Between a robot's wrist and its last gear sits the part that carries the motor. x across, y up, z along the tool axis from the wrist's face, mm.

- Wrist, z = 0: M2.5 threads at (±17, −33), (±23.3, 27.5); 3 mm dowels, 5 proud, at (17.5, 29.8), (−7, −34.5).
- Motor behind z = 0: spigot Ø30 × 2.5, M3 screws on Ø45 at 45° and 225°; O-ring 33 × 1 round the spigot.
- Gear housing, Ø65.5 with flats 54 apart at left and right, at z = 10.5: ten M2.5 screws on Ø59.3, at 45°, 67.5°, 90°, 112.5°, 135° and mirrored below.
- Toothed ring Ø50 from z = 7 forward; its screw heads reach back to z = 4.

The gear runs on the motor's shaft, so ring and spigot must be in line. Grease stays in front. The forearm's legs are 59 apart. Peak torque 23 N m, peak tilting moment 37 N m. 1,500 a year.

Alignment of motor and gear comes first. A Ø30 bore for the spigot and a Ø50 recess for the toothed ring are cut in the same set-up, so their error is only the machine's. The part is milled from 6061 plate and anodised black, with the fits masked.

It is 10.5 thick. The recess is 7 deep: half holds the ring, the rest clears its screw heads by 0.5. The remaining 3.5 mm carries the motor's threads. A groove 0.75 deep in the rear face takes the O-ring, which seals round the bore. The motor's two threads open into the recess outside the O-ring, so their screws go in with medium thread locker to seal them. Both are needed to keep the grease off the wrist.

The outline is 54 wide, 2.5 off each leg, and tapers below to 42. The wrist screws lie 36 or more from the axis, so their heads clear the housing. At 2 kN each they hold 4 × 2,000 × 0.15 × 0.036 = 43 N m.

One dowel gets a round hole, the other a slot that points at it, so hole spacing can't jam the joint.

CAD program (CadQuery, mm):

```python
"""J6 adapter. Carries the J6 motor behind and the gear housing in front, and closes the wrist.
Here z counts from the wrist's centre: the wrist's face, z = 0 in the brief, lies at z = 26."""

import math
import cadquery as cq


def polar(radius, degrees):
    return radius * math.cos(math.radians(degrees)), radius * math.sin(math.radians(degrees))


EDGE_BREAK = 0.4  # on cut edges that a hand meets
DOWEL_TRAVEL = 1  # a dowel's slot is this much longer than wide

MOTOR_SPIGOT, MOTOR_PCD, MOTOR_M = 30, 45, 3  # J6
WRIST_FRONT = 26
WRIST_CHIN = 39
ADAPTER_SPOTS = [(-17, -33), (17, -33), (-23.3, 27.5), (23.3, 27.5)]
ADAPTER_CLEAR = 3  # for M2.5
WRIST_DOWEL_SPOTS = [(17.5, 29.8), (-7, -34.5)]  # they locate the J6 drive on the wrist
DOWEL_D, DOWEL_DEPTH = 3 + 0.01, 5.5
ADAPTER_T = 10.5
ADAPTER = [(-27, 34), (-27, -20), (-21, -WRIST_CHIN), (21, -WRIST_CHIN), (27, -20), (27, 34)]
RING_PCD, RING_M = 59.3, 2.5
RING_LONG = [side * turn for side in (1, -1) for turn in (45, 67.5, 90, 112.5, 135)]  # these screws reach into the adapter
CUP_D = 50
HOUSING_Z = WRIST_FRONT + ADAPTER_T  # a film of liquid gasket closes this joint
J6_RING, J6_GROOVE = (33, 1), (1.5, 0.75)  # O-ring under the motor's flange, and its groove
RECESS_DEPTH = 7

wrist_face = cq.Workplane("XY", origin=(0, 0, WRIST_FRONT))
housing_face = cq.Workplane("XY", origin=(0, 0, HOUSING_Z))

# Plate
part = (
    wrist_face.polyline(ADAPTER).close().extrude(ADAPTER_T)
    .edges("|Z").edges(">>Y[1]").fillet(10)
    .edges("|Z").edges(">Y").fillet(3)
    .edges("|Z").edges("<Y").fillet(5)
    .faces("|Z").edges().chamfer(EDGE_BREAK)
)

# O-ring groove
groove = (
    wrist_face.circle(J6_RING[0] / 2 + J6_GROOVE[0]).circle(J6_RING[0] / 2)
    .extrude(J6_GROOVE[1])
)
part = part.cut(groove)

# H6 bore for the motor's spigot, bored in one set-up with the toothed ring's recess; all with lead-ins
bore_r, recess_r = MOTOR_SPIGOT / 2, CUP_D / 2
recess_z = HOUSING_Z - RECESS_DEPTH
bore = (
    cq.Workplane("XZ")
    .polyline([
        (0, WRIST_FRONT),
        (bore_r + 0.3, WRIST_FRONT),
        (bore_r, WRIST_FRONT + 0.3),
        (bore_r, recess_z - 0.2),
        (bore_r + 0.2, recess_z),
        (recess_r, recess_z),
        (recess_r, HOUSING_Z - 0.3),
        (recess_r + 0.3, HOUSING_Z),
        (0, HOUSING_Z),
    ])
    .close()
    .revolve(360, (0, 0), (0, 1))
)
part = part.cut(bore)

# Screw holes and threads, all through
part = (
    part.copyWorkplane(housing_face)
    .pushPoints(ADAPTER_SPOTS).hole(ADAPTER_CLEAR)
    .copyWorkplane(housing_face)
    .pushPoints([polar(MOTOR_PCD / 2, turn) for turn in (45, 225)]).hole(MOTOR_M)
    .copyWorkplane(housing_face)
    .pushPoints([polar(RING_PCD / 2, turn) for turn in RING_LONG]).hole(RING_M)
)

# For the pair of dowels: a reamed hole for the first, and for the second a slot of the same width that points at the first
first, second = WRIST_DOWEL_SPOTS
toward = math.degrees(math.atan2(first[1] - second[1], first[0] - second[0]))
dowel_hole = wrist_face.pushPoints([first]).circle(DOWEL_D / 2).extrude(DOWEL_DEPTH)
dowel_slot = (
    wrist_face.pushPoints([second])
    .slot2D(DOWEL_D + DOWEL_TRAVEL, DOWEL_D, toward)
    .extrude(DOWEL_DEPTH)
)

result = part.cut(dowel_hole).cut(dowel_slot)
```
